After a reel's winding grip has been fixed to its crank, the hole in its outer end shows a pin head and collects water. This part closes the hole for good: 8 mm across for the first 3 mm from the end face, then narrowing slowly, with the pin's head 12.4 mm down. The grip is PA6, its flat end face is 10 mm across, and a palm may press on it. Needed: 100,000 a year.

The cap is a shallow PA6 cup, the same plastic as the grip, so both take the same glue and look alike. Its plug is 7.92 mm across and 3 mm deep, which leaves 0.04 mm all round for the glue and fills the straight part of the hole. It stays well clear of the pin's head.

The top stands 0.4 mm proud of the grip and is gently rounded, so the palm feels no edge. Nothing in the hole stops the cap at this height: the narrowing bore would catch it only 1.1 mm deeper, with its top 0.7 mm below the end face. The tool that presses it in must therefore stop on the grip's end face, and have a hollow 8 mm across and 0.4 mm deep for the top. It must also hold the cap in that hollow by suction until the glue grips, because the loose plug could otherwise slide deeper. Hollowing the plug from below leaves walls of 1 to 1.4 mm, which cool evenly and do not sink. The hollow widens toward its mouth, so the cap draws straight from the mould.

CAD program (CadQuery, mm):

```python
"""Grip cap, drawn in its place on the reel: z runs outward along the grip's axis, and the grip's end face is at z = 92."""

import cadquery as cq

GRIP_Z = (56.5, 92)

profile = [(0, GRIP_Z[1] + 0.4), (2, GRIP_Z[1] + 0.4), (3.96, GRIP_Z[1]), (3.96, 89), (2.9, 89), (2.8, 91), (0, 91)]

outline = (
    cq.Sketch()
    .polygon(profile + profile[:1])
    .vertices(cq.selectors.NearestToPointSelector((2, GRIP_Z[1] + 0.4, 0)))
    .fillet(8)
    .reset()
)

result = cq.Workplane("XZ").placeSketch(outline).revolve(360, (0, 0, 0), (0, 1, 0))
```
